Low round the front and sides of a driverless truck runs a strip with a safety edge. A ledge must hold this strip out from the body. x is forward, y left, z up from the floor, in mm.

- Carrier below: flat top at z 82, reaching 38 out from the skirt. M8 threads at (90, ±432), (238, ±432) and (432, ±230).
- Skirt above: lower edge at z 88, sides at y ±408, front at x 410, 3 thick. Beyond y ±200 the front slants back by 11° until it meets the sides; the outside radii are 60 mm at these bends and 70 mm at the corners. It stays on when the bumper comes off.
- Strip: welded under the ledge's rim. Its outside is at y ±460 and x 462, with 100 mm corner radii, and it runs back to x 35.
- Scanner windows begin at z 102, and nothing may rise in front of them.
- A person may step on the rim: 1 kN.
- Knocks are routine, and the owner's mechanics replace the bumper. 300 a year.

Carrier and skirt leave a gap of 6 mm, so the ledge is a flat plate of 4 mm that slides in between. It is one U, open to the rear: six screws out, and it pulls off forward with the strip while the skirt stays in place.

The outer rim follows the strip's line. The inner edge runs 2 mm inside the skirt's outer face, so no slot shows from above.

Along the sides and front the plate overhangs the carrier by only 14 mm, but at the corners by up to 47 mm. A 1 kN step there, spread over 100 mm of width, gives 47,000 / (100 × 4² / 6) = 176 MPa. S235 takes that even without help from the strip.

Laser-cut mild steel is cheap to replace and easy to weld to the strip. The top lies at z 86, so low screw heads also stay under the scanners' windows. The 9 mm holes give M8 screws some play.

The part in CadQuery (millimetres):

```python
"""Bumper plate."""

import math
import cadquery as cq

SIDE, SHEET, PANEL_REAR = 408, 3, 35
SKIRT_FRONT = 410
SKIRT_FLAT = 200
SKIRT_SLANT = 11
SKIRT_R = 70
CARRIER_Z, BUMPER_T, BUMPER_OUT, BUMPER_R = (72, 82), 4, 52, 100
BUMPER_SCREWS = [(x, s * y) for x, y in ((90, 432), (238, 432), (432, 230)) for s in (-1, 1)]
CLEAR = {3: 3.4, 4: 4.5, 5: 5.5, 6: 6.6, 8: 9, 10: 11, 12: 13.5, 16: 17.5}


def tan(degrees):
    return math.tan(math.radians(degrees))


def skirt(out=0.0):
    """The plan of the skirt's outside, moved outward by out, as a solid as thick as the bumper."""
    side, front = SIDE + out, SKIRT_FRONT + out
    flat = SKIRT_FLAT + out * tan(SKIRT_SLANT / 2)
    half = [(PANEL_REAR, -side), (front - (side - flat) * tan(SKIRT_SLANT), -side), (front, -flat)]
    return (
        cq.Workplane("XY", origin=(0, 0, CARRIER_Z[1]))
        .polyline([*half, *[(x, -y) for x, y in reversed(half)]])
        .close()
        .extrude(BUMPER_T)
        .edges("|Z").edges(">>X[1]").fillet(SKIRT_R + out)
        .edges("|Z").edges(">X").fillet(60 + out)
    )


bumper = (
    cq.Workplane("XY", origin=(PANEL_REAR, 0, CARRIER_Z[1]))
    .box(SKIRT_FRONT + BUMPER_OUT - PANEL_REAR, 2 * (SIDE + BUMPER_OUT), BUMPER_T, centered=(False, True, False))
    .edges("|Z and >X").fillet(BUMPER_R)
    .cut(skirt(-SHEET + 1))
    .faces(">Z").workplane(origin=(0, 0, 0))
    .pushPoints(BUMPER_SCREWS)
    .hole(CLEAR[8])
)

result = bumper
```
